- Guides a carrier's battery drawer, which slides out sideways for a quick swap. One runner on each side; 80 a year.
- Datum: the base plate's top and the drawer's centre line.
- Drawer: 1.9 mm steel sheet, 182 mm wide over its plain edges, underside at 39 mm. Between the edges, battery and fittings take up 170 mm.
- The drawer's upright front plate closes against the runners' ends. It has 4.5 mm holes 91.8 mm either side of the centre line, at height 52.
- Behind the front plate, 401 mm are free up to the next part. Pillars stand 100 mm either side of the centre line.
- Load: about 10 kg on the pair, also while the drawer hangs half out and wants to tip.
- Dry, dusty; the drawer must not rattle or jam.

A drawer that hangs half out presses down at the runner's mouth and up at its own back end. A ledge would hold only the first, so the runner has a groove, with 15.8 mm of metal above it to keep the drawer from tipping.

The groove is 2.38 mm high for the 1.9 mm sheet, loose enough for dust and tight enough not to rattle much. It is 4.3 mm deep. With the runners' faces 174 mm apart, each edge enters 4 mm and keeps 0.3 mm to the floor of the groove.

The bar is 6061-T6, 9.5 × 57.2 mm, sawn to 395 mm, with the groove milled along it. Behind the groove 5.2 mm remain, and the outside stays 3.5 mm clear of the pillars.

Three M5 threads from below fix it to the base plate. Both ends have an M4 thread at 52 mm for the drawer's front. Only one is used, but this way the same part, turned round, serves the other side.

The part in FreeCAD (millimetres):

```python
"""Battery runner. Its groove faces +y. Turned round, it fits the other side.

z = 0 is the base plate's top; y = 0 is the bar's middle, 91.8 from the drawer's centre line.
BASE_TOP, DRAWER_Z and DRAWER_LOCK_Z are heights above the floor.
"""

import FreeCAD as App
import Part
from FreeCAD import Vector

PITCH = {2: 0.4, 3: 0.5, 4: 0.7, 5: 0.8, 6: 1.0, 8: 1.25}
BASE_TOP = 52
DRAWER_Z = 91
DRAWER_LOCK_Z = 104
RUNNER_T = 9.525
RUNNER_H = 57.15
RUNNER_GROOVE = (2.381, 4.3)
RUNNER_SCREW_X = (-170, 0, 170)
RUNNER_THREADS = (12, 10)
RUNNER_L = 395  # ends 6 short of the next part behind it
UP, DOWN = Vector(0, 0, 1), Vector(0, 0, -1)


def at(x, y, z, way=UP):
    """A place whose z axis points along way: the mouth of a hole, or the seat of a screw."""
    return App.Placement(Vector(x, y, z), App.Rotation(UP, way))


def tapped(shape, places, size, depth):
    """Blind tapped holes, drilled three pitches past the thread."""
    thread = Part.makeCylinder(size / 2, depth, Vector(0, 0, 0), DOWN)
    drill = Part.makeCylinder((size - PITCH[size]) / 2, depth + 3 * PITCH[size], Vector(0, 0, 0), DOWN)
    for place in places:
        shape = shape.cut(thread.transformed(place.toMatrix()))
        shape = shape.cut(drill.transformed(place.toMatrix()))
    return shape


RUNNER_FEET = [at(x, 0, 0, DOWN) for x in RUNNER_SCREW_X]
RUNNER_ENDS = [at(way * RUNNER_L / 2, 0, DRAWER_LOCK_Z - BASE_TOP, Vector(way, 0, 0)) for way in (-1, 1)]

runner = Part.makeBox(RUNNER_L, RUNNER_T, RUNNER_H, Vector(-RUNNER_L / 2, -RUNNER_T / 2, 0))
groove = Part.makeBox(
    RUNNER_L,
    2 * RUNNER_GROOVE[1],
    RUNNER_GROOVE[0],
    Vector(-RUNNER_L / 2, RUNNER_T / 2 - RUNNER_GROOVE[1], DRAWER_Z - BASE_TOP),
)
runner = runner.cut(groove)
runner = tapped(runner, RUNNER_FEET, 5, RUNNER_THREADS[0])
runner = tapped(runner, RUNNER_ENDS, 4, RUNNER_THREADS[1])

result = runner
Part.show(result)
```
